Two M6 studs, 52 mm apart, tighten the packing round a valve stem, and one part has to carry their pull to the middle. With the cover's top face as datum, it presses on a steel ring at +6, which is 23.8 mm across with a 10.5 mm bore.

The stem, 9.9 mm thick, passes through and slides 3 mm. Its 17 mm collar comes down to +17 and must not touch. Under each nut sits a stack of disc springs, 12.5 mm across, that pushes with 500 N. Across the line of the studs there is 24 mm of room on either side of the stem. The place is dry, but corrosive drips are possible. The maker needs 1,000 a year.

The job is a short beam, loaded at both ends and held up in the middle. A flat shape of one thickness does it, so I have it laser cut from 304 stainless plate, with no machining afterwards.

At 8 mm thick its top lies at +14, which leaves 3 mm under the stem's collar. The hub is 32 mm wide, enough to cover the ring below, and narrows in straight flanks to ears of 7 mm radius. These carry the 12.5 mm disc springs fully.

The weakest section runs through the stem hole, where 32 − 11 = 21 mm of width is left. Each stud pulls 26 mm from the centre, and half the ring pushes back at about 5.7 mm, so the moment is 500 × 20.3 = 10.2 Nm. Divided by 21 × 8² / 6 = 224 mm³, that is 45 MPa.

The holes only need clearance: 11 mm for the stem and 6.6 mm for the studs.

The part in FreeCAD (millimetres):

```python
"""Gland follower. z = 0 is its underside, which lies at +6 above the cover's top face."""

import FreeCAD as App
import Part
from FreeCAD import Vector
from math import asin, cos, sin

STUD_SPAN = 52
FOLLOWER_T, FOLLOWER_R, EAR_R = 8, 16, 7
FOLLOWER_HOLE, STUD_HOLE = 11, 6.6

lean = asin((FOLLOWER_R - EAR_R) / (STUD_SPAN / 2))
x, y = cos(lean), sin(lean)
hub, ear = (FOLLOWER_R * x, FOLLOWER_R * y), (EAR_R * x, STUD_SPAN / 2 + EAR_R * y)


def arc(start, middle, end):
    return Part.Arc(Vector(*start), Vector(*middle), Vector(*end)).toShape()


def line(start, end):
    return Part.LineSegment(Vector(*start), Vector(*end)).toShape()


outline = Part.Wire([
    arc((hub[0], -hub[1]), (FOLLOWER_R, 0), hub),
    line(hub, ear),
    arc(ear, (0, STUD_SPAN / 2 + EAR_R), (-ear[0], ear[1])),
    line((-ear[0], ear[1]), (-hub[0], hub[1])),
    arc((-hub[0], hub[1]), (-FOLLOWER_R, 0), (-hub[0], -hub[1])),
    line((-hub[0], -hub[1]), (-ear[0], -ear[1])),
    arc((-ear[0], -ear[1]), (0, -STUD_SPAN / 2 - EAR_R), (ear[0], -ear[1])),
    line((ear[0], -ear[1]), (hub[0], -hub[1])),
])

follower = Part.Face(outline).extrude(Vector(0, 0, FOLLOWER_T))
follower = follower.cut(Part.makeCylinder(FOLLOWER_HOLE / 2, FOLLOWER_T + 2, Vector(0, 0, -1)))
for stud_y in (-STUD_SPAN / 2, STUD_SPAN / 2):
    follower = follower.cut(Part.makeCylinder(STUD_HOLE / 2, FOLLOWER_T + 2, Vector(0, stud_y, -1)))

result = follower
Part.show(result)
```
